The rear end of a flameproof motor carries a bearing, the position sensor and the cable box. In mm: z back from the front joint face, x across, y up from the shaft axis.

- Motor body: 73 H7 bore, 30 deep; M4 tie bolts (±37, ±22.5); 3 mm dowel (21.5, 38).
- Winding socket: M3 (±16, 22.5), z 5.
- Winding's end cup, ahead of the joint face: 62.6 across from z -7 to -17.7, then 71.5.
- Bearing 32 x 10, front z 33, then 1.6 spring washer.
- Sensor: 37 diameter, 6 of its length ahead of the ears, ears z 55, M3 (±23, 0). Board posts: M3 (±18.5, ±15), z 55.
- Cover: 57 spigot, 17 long, z 111; M4 (±22.5, ±25.5).
- Hood: 70 bore, 17.5 deep, centred z 56, seat y 44.5; M5 on 65 square.
- M16 x 1.5 bushings, seats y 44, z 40 and 72; 8 engaged.
- Terminal plate, y 61.5: M3 (x -16.5, z 35.5), (x 16.5, z 76.5). Earth clamp: M5 (x 21.5, z 46).
- Leads need a chamber 70 wide.
- 15 bar test, 3 mm round blind holes, 1,500 a year.

The lead chamber is 74 mm wide inside, but the openings at the two ends are only 64 and 57 mm. No steel core could be drawn out, so the part is cast in A356 in a metal die round a sand core. A slide forms the terminal well on top.

Outside, the section is a cross: a 59 mm upright block with side ribs 86 mm across and 35 mm high. The gaps between its arms give the tie bolts' heads and the key free access behind the 13 mm collar.

A web between the two chambers carries the bearing hub on its front and the sensor and board on its back. The bearing pocket opens forward, so the housing slides over the bearing.

The front and hood joints are spigots with 13 mm of metal path past the O-ring groove; the cover joint is an H7 bore. The well's floor is 5.5 mm thick; two pads raise it to 11 mm, which gives each bushing's 12 mm stem 8.7 mm of full thread. Two lugs in the mouth carry the winding socket.

The part in build123d (millimetres):

```python
"""Rear housing. z = 0 is the front joint face and +z points forward, so the brief's z changes sign here.

HOOD_X and REAR_BEARING_X count from the motor's mounting face, 171 mm further forward.
"""

import math
from build123d import *

FLANGE = 88
FLANGE_T = 9
HOUSING_L = 162
COLLAR_L, COLLAR_BEVEL = 13, 16.5
REAR_L = 111  # rear housing with its collar
BLOCK_W, BLOCK_LOW, RIB_SPAN, RIB_H = 59, 43.5, 86, 35  # its cross-shaped section, at the collar
PAD_W, PAD_L, PAD_TOP, PAD_T, PAD_SLOPE, PAD_R = 83, 101, 44.5, 7, 45, 3
COVER_SCREW_AT = (22.5, 25.5)
HOOD_X = -227
HOOD_PITCH = 65
EARTH_W = 11
X_COLLAR = -FLANGE_T - HOUSING_L
WELL_Z = HOOD_X - X_COLLAR  # the hood's axis on the rear housing
STOCK, CAST_R = 1, 1.6  # machining stock, least inside radius
EDGE_BREAK = 0.3  # chamfer on the cut edges that a hand meets
DRAFT, LONG_DRAFT, CORE_DRAFT = 1, 0.7, 2  # degrees: the collar; the body behind it; the spigots and the well
JOINT_D = 73
COVER_JOINT_D = 57
HOOD_JOINT_D = 70
JOINT_PLAY, SPIGOT_L, SOCKET_L = 0.06, 17, 17.5  # 13 mm of metal path beyond each O-ring
GROOVE_AT = 1.5
GROOVE_W = 2
GROOVE_DEPTH = 1.2
LEAD_IN = 0.5
INSERT_D = 4.9
PITCH = {3: 0.5, 4: 0.7, INSERT_D: 0.7, 5: 0.8, 16: 1.5, 20: 1.5}
CLEAR = {3: 3.4, 4: 4.5, 5: 5.5}
TIE_AT = (37, 22.5)
TIE_SPOT_D = 9.4
TIE_SPOT = 1.8
HOOD_HOLE = (5, 8.7, 10)
COVER_HOLE = (4, 9, 10.5)
EARTH_HOLE = (5, 9, 10.3)
CARRIER_HOLE, LUG_HOLE = (3, 6.5, 8), (3, 7, 8.5)
DOWEL_AT = (21.5, 38)
DOWEL_D = 3
DOWEL_HOLE = (6.5, 7.2)
LINK_Y = 22.5
LINK_SCREW_X = 16
REAR_BEARING, REAR_BEARING_X = (12, 32, 10, 18.4), -214  # 6201
WAVE_H = 1.6
MOUTH_D, HUB_D, WEB_BORE = 64, 44, 26
LUG_W, LUG_L = 7, 12  # two lugs in the mouth carry the winding's socket
ROOM_Z, WEB_FRONT, WEB_BACK = -5, -49, -55
ROOM_W, ROOM_LOW, ROOM_TOP, ROOM_SPAN, ROOM_H = 48, 38, 33, 74, 23
REAR_SEAT_Z = REAR_BEARING_X - X_COLLAR - WAVE_H
HUB_Z = REAR_SEAT_Z + WAVE_H + REAR_BEARING[2] + 1
RESOLVER_D = 37
RESOLVER_SCREW_R = 23
RESOLVER_SEAT = 6.3
POST_AT = (18.5, 15)
WELL_D, WELL_FLOOR = 60, 38.5
WELL_TOP = PAD_TOP + SPIGOT_L
BUSHING_X, BUSHING_SEAT, BUSHING_SPOT = 16, 44, 22  # power in front, feedback behind
BUSHING_M = 16
BUSHING_L = 12
CARRIER_SCREWS = [(20.5, -16.5), (-20.5, 16.5)]
INNER_EARTH = (10, 21.5)
UP, DOWN = (Align.CENTER, Align.CENTER, Align.MIN), (Align.CENTER, Align.CENTER, Align.MAX)
PAD_PLANE = Plane(origin=(0, 0, WELL_Z), x_dir=(0, 0, 1), z_dir=(0, 1, 0))  # the terminal box on the rear housing


def corners(x, y):
    return [(x, y), (-x, y), (-x, -y), (x, -y)]


def tan(degrees):
    return math.tan(math.radians(degrees))


def rounded_outline(points):
    """A face inside (x, y) and (x, y, corner radius) points."""
    with BuildSketch() as outline:
        with BuildLine():
            Polyline(*[p[:2] for p in points], close=True)
        make_face()
        for x, y, radius in (p for p in points if len(p) == 3):
            fillet(outline.vertices().sort_by_distance((x, y, 0))[0], radius)
    return outline.sketch


def lathe_section(outline, plane=Plane.XZ):
    """Half section inside (diameter, z) and (diameter, z, corner radius) points, to be revolved."""
    return plane * rounded_outline([(d / 2, *rest) for d, *rest in outline])


def both_sides(half):
    """An outline's right half, and its mirror image."""
    return half + [(-p[0], *p[1:]) for p in reversed(half)]


def spigot(bore, way=1, root=0):
    """Outline of a flame spigot for that bore, from its root to its tip, with the O-ring's groove."""
    d, groove = bore - JOINT_PLAY, bore - 2 * GROOVE_DEPTH
    steps = [(d, 0), (d, GROOVE_AT), (groove, GROOVE_AT), (groove, GROOVE_AT + GROOVE_W), (d, GROOVE_AT + GROOVE_W),
             (d, SPIGOT_L - LEAD_IN), (d - 2 * LEAD_IN, SPIGOT_L)]
    return [(dia, root + way * z) for dia, z in steps]


def socket(bore, mouth, way, depth=SOCKET_L):
    """Outline of a spigot's bore, from its mouth inward, with a 27 degree lead-in for the O-ring."""
    return [(bore + 2 * LEAD_IN, mouth), (bore, mouth + way * 2 * LEAD_IN), (bore, mouth + way * depth)]


def blind_hole(d, depth, drill_d, drill_depth, point=118):
    """A tapped or reamed hole from z = 0 downward, with the drilled hole under it."""
    tip = drill_depth + drill_d / 2 / tan(point / 2)
    with BuildPart() as hole:
        revolve(lathe_section([(0, 0), (d, 0), (d, -depth), (drill_d, -depth), (drill_d, -drill_depth), (0, -tip)]), Axis.Z)
    return hole.part


def tapped_hole(m, depth, drill_depth, point=140):
    return blind_hole(m, depth, m - PITCH[m], drill_depth, point)


def dowel_hole():
    return blind_hole(DOWEL_D, DOWEL_HOLE[0], DOWEL_D - 0.2, DOWEL_HOLE[1], 140)


def outward(x, y):
    """A place whose x points away from the origin."""
    return Location((x, y), math.degrees(math.atan2(y, x)))


def from_below(x, y, z):
    """Place of a hole that is drilled toward +z."""
    return Location((x, y, z), (180, 0, 0))


def face_outline(part, axis, level):
    """The outer edge of the part's joint face at that level along the axis."""
    return part.faces().filter_by(axis).filter_by_position(axis, level - 0.01, level + 0.01).sort_by(SortBy.AREA)[-1].outer_wire()


PAD_FRONT, PAD_BACK = WELL_Z + PAD_L / 2, WELL_Z - PAD_L / 2
ROOM_BACK = -REAR_L + SOCKET_L + 0.5
CORE_PRINT = 20
BEARING_POCKET = [(REAR_BEARING[1] + 2 * LEAD_IN, HUB_Z), (REAR_BEARING[1], HUB_Z - LEAD_IN), (REAR_BEARING[1], REAR_SEAT_Z),
                  (WEB_BORE, REAR_SEAT_Z), (WEB_BORE, WEB_BACK + RESOLVER_SEAT)]
RESOLVER_POCKET = [(COVER_JOINT_D - 1, WEB_BACK - STOCK - 1), (COVER_JOINT_D - 1, WEB_BACK), (RESOLVER_D + 2 * LEAD_IN, WEB_BACK),
                   (RESOLVER_D, WEB_BACK + LEAD_IN), (RESOLVER_D, WEB_BACK + RESOLVER_SEAT), (WEB_BORE, WEB_BACK + RESOLVER_SEAT)]
RESOLVER_SCREWS = [(RESOLVER_SCREW_R, 0), (-RESOLVER_SCREW_R, 0)]
WEB_SCREWS = RESOLVER_SCREWS + corners(*POST_AT)
COVER_SCREWS = corners(*COVER_SCREW_AT)
LINK_SCREWS = [(side * LINK_SCREW_X, LINK_Y) for side in (-1, 1)]
LUG_FACE_D = MOUTH_D - 1
HOOD_SCREWS = corners(HOOD_PITCH / 2, HOOD_PITCH / 2)
BUSHINGS = [(BUSHING_X, 0), (-BUSHING_X, 0)]


def rear_housing_blank():
    """The casting's outside, parted at the collar's back."""
    block, top, under = BLOCK_W / 2, PAD_TOP + 3 * STOCK, PAD_TOP - PAD_T
    root = under - (PAD_W / 2 - block) * tan(PAD_SLOPE)
    wing = [(PAD_W / 2, under, 2), (PAD_W / 2, top)]
    cross = both_sides([(block, -BLOCK_LOW, 3), (block, -RIB_H / 2, 4), (RIB_SPAN / 2, -RIB_H / 2, 2.2),
                        (RIB_SPAN / 2, RIB_H / 2, 2.2), (block, RIB_H / 2, 4), (block, root, 5), *wing])
    half, flat = FLANGE / 2, FLANGE / 2 - COLLAR_BEVEL
    collar = both_sides([(flat, -half, 2), (half, -flat, 2), (half, flat, 2), (flat, half, 2)])
    parting = Plane.XY.offset(-COLLAR_L)
    with BuildPart() as blank:
        extrude(parting * rounded_outline(cross), amount=REAR_L + STOCK - COLLAR_L, dir=(0, 0, -1), taper=LONG_DRAFT)
        extrude(parting * rounded_outline(both_sides([(block, root), *wing])), amount=PAD_FRONT + COLLAR_L, dir=(0, 0, 1), taper=3)
        with Locations(*[(side * (block + PAD_T), top, PAD_BACK) for side in (-1, 1)]):  # the wings end short of the cover
            Box(2 * PAD_T, 2 * (top - root), 2 * PAD_T, align=DOWN, mode=Mode.SUBTRACT)
        with BuildSketch(PAD_PLANE.offset(PAD_TOP + STOCK)):
            Rectangle(2 * PAD_L, 2 * PAD_W)
        extrude(amount=PAD_T, mode=Mode.SUBTRACT)
        with BuildSketch(PAD_PLANE.offset(root)):  # the pad's rounded corners
            for end, lean in ((PAD_FRONT, 3), (PAD_BACK, LONG_DRAFT)):
                half_w, way = PAD_W / 2 - abs(end + COLLAR_L) * tan(lean), math.copysign(1, end - WELL_Z)
                for side in (-1, 1):
                    with Locations((end - WELL_Z, side * half_w)):
                        Rectangle(1.8 * PAD_R, 1.8 * PAD_R)
                        with Locations((-way * (PAD_R - 0.1), -side * (PAD_R - 0.2))):
                            Circle(PAD_R, mode=Mode.SUBTRACT)
        extrude(amount=top - root, mode=Mode.SUBTRACT)
        extrude(parting * rounded_outline(collar), amount=COLLAR_L + STOCK, dir=(0, 0, 1), taper=DRAFT)
        with BuildSketch(Plane.XY.offset(STOCK)):
            Circle(JOINT_D / 2 + 1.5 * STOCK)
        extrude(amount=SPIGOT_L, taper=CORE_DRAFT)
        with BuildSketch(PAD_PLANE.offset(PAD_TOP + STOCK)):
            Circle(HOOD_JOINT_D / 2 + 1.5 * STOCK)
        extrude(amount=SPIGOT_L, taper=CORE_DRAFT)
    return blank.part


def rear_housing_core():
    """The sand core with its prints: the winding leads' chamber and the resolver's, joined through the bearing hub."""
    with BuildSketch() as room:
        Circle(COVER_JOINT_D / 2 + 0.5)
        with Locations((0, (ROOM_TOP - ROOM_LOW) / 2)):
            RectangleRounded(ROOM_W, ROOM_TOP + ROOM_LOW, 5)
        RectangleRounded(ROOM_SPAN, ROOM_H, 5)
        fillet([v for v in room.vertices() if abs(math.hypot(v.X, v.Y) - COVER_JOINT_D / 2 - 0.5) < 0.01], 3)
    mouth, end = COVER_JOINT_D - 3 * STOCK, -REAR_L - STOCK - CORE_PRINT
    seat, pocket = REAR_BEARING[1] - 3 * STOCK, RESOLVER_D - 3 * STOCK
    with BuildPart() as core:
        for front, back in ((ROOM_Z, WEB_FRONT), (WEB_BACK - STOCK, ROOM_BACK)):
            extrude(Plane.XY.offset(front) * room.sketch, amount=front - back, dir=(0, 0, -1))
        fillet([edge for face in core.faces().filter_by(Plane.XY) for edge in face.edges()], CAST_R)
        revolve(lathe_section([(0, HUB_Z + STOCK), (HUB_D - 2, HUB_Z + STOCK, CAST_R), (HUB_D, WEB_FRONT, 2.5), (HUB_D + 6, WEB_FRONT),
                               (HUB_D + 6, WEB_FRONT - 1), (0, WEB_FRONT - 1)]), Axis.Z, mode=Mode.SUBTRACT)
        revolve(lathe_section([(0, SPIGOT_L + STOCK + CORE_PRINT), (MOUTH_D, SPIGOT_L + STOCK + CORE_PRINT), (MOUTH_D, ROOM_Z - 5, 2),
                               (seat, ROOM_Z - 5), (seat, REAR_SEAT_Z + STOCK), (WEB_BORE - 3 * STOCK, REAR_SEAT_Z + STOCK),
                               (WEB_BORE - 3 * STOCK, WEB_FRONT - STOCK), (pocket, WEB_FRONT - STOCK), (pocket, ROOM_BACK),
                               (mouth, ROOM_BACK), (mouth, end), (0, end)]), Axis.Z)
        with BuildSketch(Plane.XY.offset(ROOM_Z + STOCK)):
            with Locations(*[outward(x, y) for x, y in LINK_SCREWS]):
                with Locations((LUG_W, 0)):
                    SlotCenterToCenter(2 * LUG_W, LUG_W)
        extrude(amount=-LUG_L - STOCK, mode=Mode.SUBTRACT)
    return core.part


def rear_housing_well():
    """The terminal well, which a slide forms: bosses for the carrier and the earth clamp, and two pads."""
    with BuildPart() as well:
        with BuildSketch(PAD_PLANE.offset(WELL_TOP + STOCK)) as mouth:
            Circle(WELL_D / 2)
            for (x, y), width in [*[(at, 8) for at in CARRIER_SCREWS], (INNER_EARTH, EARTH_W)]:
                with Locations(outward(x, y)):
                    with Locations((WELL_D / 4, 0)):
                        SlotCenterToCenter(WELL_D / 2, width, mode=Mode.SUBTRACT)
            fillet([v for v in mouth.vertices() if abs(math.hypot(v.X, v.Y) - WELL_D / 2) < 0.01 and abs(v.Y) > 1], 2.6)
        extrude(amount=WELL_FLOOR - WELL_TOP - STOCK, taper=CORE_DRAFT)
        fillet(well.faces().sort_by(Axis.Y)[0].edges(), CAST_R)
        with Locations(PAD_PLANE.offset(WELL_FLOOR)):
            with Locations(*BUSHINGS):
                Cone(BUSHING_SPOT / 2, BUSHING_SPOT / 2 - 1, BUSHING_SEAT + STOCK - WELL_FLOOR, align=UP, mode=Mode.SUBTRACT)
    return well.part


def rear_housing_cut():
    """Turned, drilled and tapped, before its edges are broken."""
    beyond, upright = 2 * PAD_L, Plane(origin=PAD_PLANE.origin, x_dir=(0, 0, 1), z_dir=(-1, 0, 0))
    with BuildPart() as housing:
        add(rear_housing_blank())
        add(rear_housing_core(), mode=Mode.SUBTRACT)
        add(rear_housing_well(), mode=Mode.SUBTRACT)
        # front joint and bearing seat
        revolve(lathe_section([(beyond, 0), *spigot(JOINT_D), (0, SPIGOT_L), (0, SPIGOT_L + 5), (beyond, SPIGOT_L + 5)]), Axis.Z, mode=Mode.SUBTRACT)
        revolve(lathe_section([(0, HUB_Z + 2), (HUB_D + 2, HUB_Z + 2), (HUB_D + 2, HUB_Z), *BEARING_POCKET, (0, BEARING_POCKET[-1][1])]),
                Axis.Z, mode=Mode.SUBTRACT)
        with Locations((0, 0, ROOM_Z)):
            Cylinder(LUG_FACE_D / 2, 2 * STOCK, align=UP, mode=Mode.SUBTRACT)
            with Locations(*LINK_SCREWS):
                add(tapped_hole(*LUG_HOLE, point=118), mode=Mode.SUBTRACT)
        # cover joint and resolver seat
        revolve(lathe_section([(beyond, -REAR_L), *socket(COVER_JOINT_D, -REAR_L, 1, ROOM_BACK + REAR_L + 1), (0, ROOM_BACK + 1),
                               (0, -REAR_L - 5), (beyond, -REAR_L - 5)]), Axis.Z, mode=Mode.SUBTRACT)
        revolve(lathe_section([(0, RESOLVER_POCKET[0][1]), *RESOLVER_POCKET[:-1], (0, RESOLVER_POCKET[-1][1])]), Axis.Z, mode=Mode.SUBTRACT)
        # hood joint
        revolve(lathe_section([(beyond, PAD_TOP), *spigot(HOOD_JOINT_D, 1, PAD_TOP), (0, WELL_TOP), (0, WELL_TOP + 5), (beyond, WELL_TOP + 5)], upright),
                Axis(PAD_PLANE.origin, PAD_PLANE.z_dir), mode=Mode.SUBTRACT)
        with Locations(PAD_PLANE.offset(BUSHING_SEAT)):
            with Locations(*BUSHINGS):
                Cylinder(BUSHING_SPOT / 2, 2 * STOCK, align=UP, mode=Mode.SUBTRACT)
                Cylinder(BUSHING_M / 2, BUSHING_L + 1, align=DOWN, mode=Mode.SUBTRACT)
        for height, places, hole in ((PAD_TOP, HOOD_SCREWS, HOOD_HOLE), (WELL_TOP, CARRIER_SCREWS, CARRIER_HOLE), (WELL_TOP, [INNER_EARTH], EARTH_HOLE)):
            with Locations(PAD_PLANE.offset(height)):
                with Locations(*places):
                    add(tapped_hole(*hole), mode=Mode.SUBTRACT)
        with Locations(*[(x, y, TIE_SPOT - COLLAR_L) for x, y in corners(*TIE_AT)]):
            Cylinder(CLEAR[4] / 2, COLLAR_L, align=UP, mode=Mode.SUBTRACT)
            Cylinder(TIE_SPOT_D / 2, REAR_L, align=DOWN, mode=Mode.SUBTRACT)
        with Locations((*DOWEL_AT, 0)):
            add(dowel_hole(), mode=Mode.SUBTRACT)
        with Locations(*[(x, y, WEB_BACK) for x, y in WEB_SCREWS]):
            Cylinder(3 / 2, WEB_FRONT - WEB_BACK + 4, align=UP, mode=Mode.SUBTRACT)  # M3, through the web
        with Locations(*[from_below(x, y, -REAR_L) for x, y in COVER_SCREWS]):
            add(tapped_hole(*COVER_HOLE), mode=Mode.SUBTRACT)
    return housing.part


with BuildPart() as housing:
    add(rear_housing_cut())
    pad = Face(face_outline(housing.part, Axis.Y, PAD_TOP))
    for level in (0, -REAR_L):  # chamfers round the collar and the rear face
        chamfer(face_outline(housing.part, Axis.Z, level).edges(), EDGE_BREAK)
    with BuildPart(mode=Mode.SUBTRACT):  # chamfer round the pad
        with BuildSketch(PAD_PLANE.offset(PAD_TOP)):
            Rectangle(2 * PAD_L, 2 * PAD_W)
        extrude(amount=-EDGE_BREAK)
        extrude(Pos(Y=-EDGE_BREAK) * pad, amount=EDGE_BREAK, taper=45, mode=Mode.SUBTRACT)

result = housing.part
```
